An optical encoder without bearings sits on the back of a servo motor. This part holds its lamp and its circuit board in line and keeps bearing grease off the glass disc.

Datum: the motor's flat back face and axis, distances outward. Angles run clockwise, seen from behind the motor. The face has a 24 mm H7 bore, with a bearing 3 mm inside, and M3 threads at radius 26, at 90° and 285°. At radius 21.6, 128°, a screw tip may stand slightly proud.

Turning parts: a hub 12 mm across, with an 18 mm flange from 2.6 to 7.1, and a 33 mm disc from 7.1 to 8.1. The board is 53 mm across and 1.6 thick, with its inner face at 9.7. It has holes for 2.2 mm tapping screws at radius 22.5, at 0°, 120° and 240°, and two 2.1 mm locating holes at 140° and 320°. The lamp, 4 mm across and 2.7 high, shines outward at radius 14.5, 270°; its legs reach the board at radius 19.2.

Expect up to 90 °C at the face. 20,000 a year.

Lamp and board have to line up with the disc without adjustment, so one moulding locates both. PBT with 30 % glass keeps its shape at 90 °C.

A 2 mm plate lies on the motor's face. Its 23.92 mm pilot centres it in the bore, and the uneven screw angles let it go on one way only. The centre hole is 13.5 mm, which leaves 0.75 mm round the hub and shuts off most of the bearing. A small pocket clears the screw tip.

A shroud, 45 mm outside with a 1.5 mm wall, surrounds the disc and rises to the board. It leaves 4.5 mm beside the disc's rim, where the lamp's legs pass. Three posts with 1.8 mm pilot holes take the screws. Two 2 mm dowels place the board, so the screws need only clamp. The lamp sits in a 4.1 mm socket, slotted outward for its legs.

The model, in FreeCAD:

```python
"""Encoder base. A piloted plate that shuts the bearing off, a shroud round the disc, the lamp's socket, and three posts and two dowels for the board.

The motor's back face is at z = 17.5, and outward is -z."""

import math
import FreeCAD as App
import Part
from FreeCAD import Vector

REAR_BACK = 17.5
M3_CLEAR = 3.4
REAR_SHOULDER_D = 24  # the bore in the motor's face, which takes the pilot
EARTH_R = 21.6
EARTH_ANGLE = 128
HUB_D = 12
TRACK_R, OPTICS_ANGLE = 14.5, 270
LAMP_D = 4
LAMP_PITCH = 2.54
BOARD_T = 1.6
BOARD_FACE = 7.8
BASE_Z, BASE_WALL, SHROUD_D = REAR_BACK - 2, 1.5, 45
BASE_PILOT_D, BASE_PILOT_L = REAR_SHOULDER_D - 0.08, 1.8
BASE_SCREW_R, BASE_SCREW_ANGLES = 26, (90, 285)  # uneven, so that it goes on one way only
BOARD_SCREW_R = 22.5
BOARD_SCREW_ANGLES = (0, 120, 240)
DOWEL_D = 2
DOWEL_ANGLES = (140, 320)
TAPPING_PILOT = 1.8

Z_AXIS = Vector(0, 0, 1)


def polar(r, angle):
    return (r * math.cos(math.radians(angle)), r * math.sin(math.radians(angle)))


def ring_of(r, angles):
    return [polar(r, a) for a in angles]


BASE_SCREWS = ring_of(BASE_SCREW_R, BASE_SCREW_ANGLES)
BOARD_SCREWS = ring_of(BOARD_SCREW_R, BOARD_SCREW_ANGLES)
EARTH = polar(EARTH_R, EARTH_ANGLE)
BOARD_DOWELS = ring_of(BOARD_SCREW_R, DOWEL_ANGLES)


def pegs(places, z0, r0, z1, r1=None):
    """Upright cones or cylinders at the places, r0 at height z0 and r1 at z1."""
    (z0, r0), (z1, r1) = sorted([(z0, r0), (z1, r1 or r0)])
    shapes = []
    for x, y in places:
        foot = Vector(x, y, z0)
        if r0 == r1:
            one = Part.makeCylinder(r0, z1 - z0, foot)
        else:
            one = Part.makeCone(r0, r1, z1 - z0, foot)
        # The seam lies within the shroud's wall, so that it doesn't split the outer face
        one.rotate(foot, Z_AXIS, math.degrees(math.atan2(y, x)) + 110)
        shapes.append(one)
    return shapes


def plate_outline(r, lug_r):
    """A disc of radius r with a round-ended lug at each base screw."""
    root = math.sqrt(r**2 - lug_r**2)
    first, second = BASE_SCREW_ANGLES
    edges = []
    for a, b in ((first, second), (second, first + 360)):
        turn = App.Rotation(Z_AXIS, a)
        p1, p2, tip, p3, p4 = [
            turn.multVec(Vector(x, y, BASE_Z))
            for x, y in (
                (root, -lug_r),
                (BASE_SCREW_R, -lug_r),
                (BASE_SCREW_R + lug_r, 0),
                (BASE_SCREW_R, lug_r),
                (root, lug_r),
            )
        ]
        middle = Vector(*polar(r, (a + b) / 2), BASE_Z)
        p5 = App.Rotation(Z_AXIS, b).multVec(Vector(root, -lug_r, BASE_Z))
        edges += [
            Part.LineSegment(p1, p2).toShape(),
            Part.Arc(p2, tip, p3).toShape(),
            Part.LineSegment(p3, p4).toShape(),
            Part.Arc(p4, middle, p5).toShape(),
        ]
    return Part.Wire(edges)


shroud, pilot, end = SHROUD_D / 2, BASE_PILOT_D / 2, REAR_BACK + BASE_PILOT_L

plate = Part.Face(plate_outline(BOARD_SCREW_R + 2.8, 7.6 / 2)).extrude(Vector(0, 0, REAR_BACK - BASE_Z))
plate = plate.cut(Part.makeCylinder(HUB_D / 2 + 0.75, REAR_BACK - BASE_Z, Vector(0, 0, BASE_Z)))
for hole in pegs(BASE_SCREWS, BASE_Z, M3_CLEAR / 2, REAR_BACK):
    plate = plate.cut(hole)
# Room for the earth screw's tip
plate = plate.cut(pegs([EARTH], REAR_BACK - 0.8, M3_CLEAR / 2 + 0.2, REAR_BACK)[0])

pilot_ring = Part.makeCylinder(pilot, BASE_PILOT_L, Vector(0, 0, REAR_BACK))
pilot_ring = pilot_ring.makeChamfer(0.3, [e for e in pilot_ring.Edges if e.CenterOfMass.z > end - 0.1])
pilot_ring = pilot_ring.cut(
    Part.makeCone(pilot - BASE_WALL, pilot - BASE_WALL + 0.1, BASE_PILOT_L, Vector(0, 0, REAR_BACK))
)

shroud_foot, shroud_l = Vector(0, 0, BOARD_FACE), BASE_Z - BOARD_FACE
shroud_ring = Part.makeCone(shroud - 0.1, shroud, shroud_l, shroud_foot).cut(
    Part.makeCone(shroud - BASE_WALL + 0.1, shroud - BASE_WALL, shroud_l, shroud_foot)
)

posts = pegs(BOARD_SCREWS, BASE_Z, 2.5, BOARD_FACE, 2.4)
posts += pegs(BOARD_DOWELS, BASE_Z, 1.4, BOARD_FACE, 1.3)
dowel_end = BOARD_FACE - BOARD_T - 0.4
for dowel in pegs(BOARD_DOWELS, BOARD_FACE, DOWEL_D / 2, dowel_end):
    posts.append(dowel.makeChamfer(0.3, [e for e in dowel.Edges if e.CenterOfMass.z < dowel_end + 0.1]))

# The lamp's socket, open outward for the leads
socket_foot = Vector(TRACK_R, 0, BASE_Z - 2.2)
socket = Part.makeCylinder(LAMP_D / 2 + 1.3, 2.2, socket_foot)
socket = socket.cut(Part.makeCylinder(LAMP_D / 2 + 0.05, 2.2, socket_foot))
slot_w = LAMP_PITCH + 0.8
socket = socket.cut(Part.makeBox(LAMP_D, slot_w, 2.2, socket_foot - Vector(0, slot_w / 2, 0)))
socket.rotate(Vector(0, 0, 0), Z_AXIS, OPTICS_ANGLE)

part = plate.multiFuse([pilot_ring, shroud_ring, socket] + posts)
for hole in pegs(BOARD_SCREWS, BOARD_FACE, TAPPING_PILOT / 2 + 0.03, BASE_Z - 0.3, TAPPING_PILOT / 2 - 0.04):
    part = part.cut(hole)

result = part.removeSplitter()
Part.show(result)
```
